A golf trolley's battery hangs on a holder beside the boom, a 30 mm round steel tube, and this part clamps that holder to the tube from the other side. From the tube's axis, the holder offers two M4 threads, 8 mm deep, at 21.5 mm above and below, in round bosses 11.5 mm across whose faces stop 0.5 mm short of the tube's middle plane. The screws are M4 x 12 cap screws. The battery weighs about 1.2 kg with its centre 58 mm from the axis, and bumps can treble its weight; the holder must not turn on the tube or mark it. Rain, sun and 2,000 a year complete the picture.

The clamp has to grip without scratching a brushed tube, so it is moulded in glass-filled nylon. It is a half shell with 3.5 mm of wall over the tube, 28 mm wide there and tapering toward the screws.

Bumps turn the holder with 3 x 1.2 kg x 9.81 x 58 mm = 2 N·m. With a friction of 0.2 on both halves, each screw needs only about 170 N, which nylon bears easily.

The strap's faces also stop 0.5 mm short of the middle plane. This leaves a 1 mm slit, so the screws close on the tube and not on each other's bosses.

Each screw head sits on 4.5 mm of plastic at the bottom of a pocket. That leaves 6.5 mm of a 12 mm screw for the thread. The pockets open outward, and they and the outer walls have draft, so the part leaves a plain two-part mould.

CAD program (CadQuery, mm):

```python
"""Holder strap."""

import cadquery as cq

DRAFT = 1
TUBE_D = 30
M4_CLEAR = 4.5
CLAMP_W, CLAMP_PAD_W, CLAMP_WALL, CLAMP_SCREW_Z, CLAMP_BOSS_D, CLAMP_SLIT, CLAMP_SEAT = 14, 28, 3.5, 21.5, 11.5, 1, 4.5
CLAMP_SCREWS = [(0, side * CLAMP_SCREW_Z) for side in (1, -1)]
CLAMP_BOSS_L = 15

split = cq.Plane(origin=(0, CLAMP_SLIT / 2, 0), xDir=(1, 0, 0), normal=(0, 1, 0))
crown = TUBE_D / 2 + CLAMP_WALL

outline = (
    cq.Workplane(split)
    .polyline([
        (-CLAMP_W / 2 + 2, -CLAMP_SCREW_Z), (CLAMP_W / 2 - 2, -CLAMP_SCREW_Z),
        (CLAMP_PAD_W / 2, -6), (CLAMP_PAD_W / 2, 6),
        (CLAMP_W / 2 - 2, CLAMP_SCREW_Z), (-CLAMP_W / 2 + 2, CLAMP_SCREW_Z),
        (-CLAMP_PAD_W / 2, 6), (-CLAMP_PAD_W / 2, -6),
    ])
    .close()
    .extrude(crown, taper=DRAFT)
)

boss = cq.Solid.makeCone(CLAMP_BOSS_D / 2 + 0.3, CLAMP_BOSS_D / 2, CLAMP_BOSS_L)
seat = cq.Solid.makeCone(3.8, 4, CLAMP_BOSS_L - CLAMP_SEAT, pnt=cq.Vector(0, 0, CLAMP_SEAT))
screws = cq.Workplane(split).pushPoints(CLAMP_SCREWS)
bosses = screws.eachpoint(lambda loc: boss.moved(loc), True)
seats = screws.eachpoint(lambda loc: seat.moved(loc), True)
holes = screws.circle(M4_CLEAR / 2).extrude(CLAMP_SEAT)
tube = cq.Workplane("YZ").circle(TUBE_D / 2).extrude(CLAMP_PAD_W, both=True)

strap = cq.Workplane("YZ").circle(crown).extrude(CLAMP_PAD_W / 2, both=True).intersect(outline)
for solid in bosses.vals():
    strap = strap.union(cq.Workplane(obj=solid))
strap = strap.cut(holes)
for solid in seats.vals():
    strap = strap.cut(cq.Workplane(obj=solid))
strap = strap.cut(tube)

result = strap
```
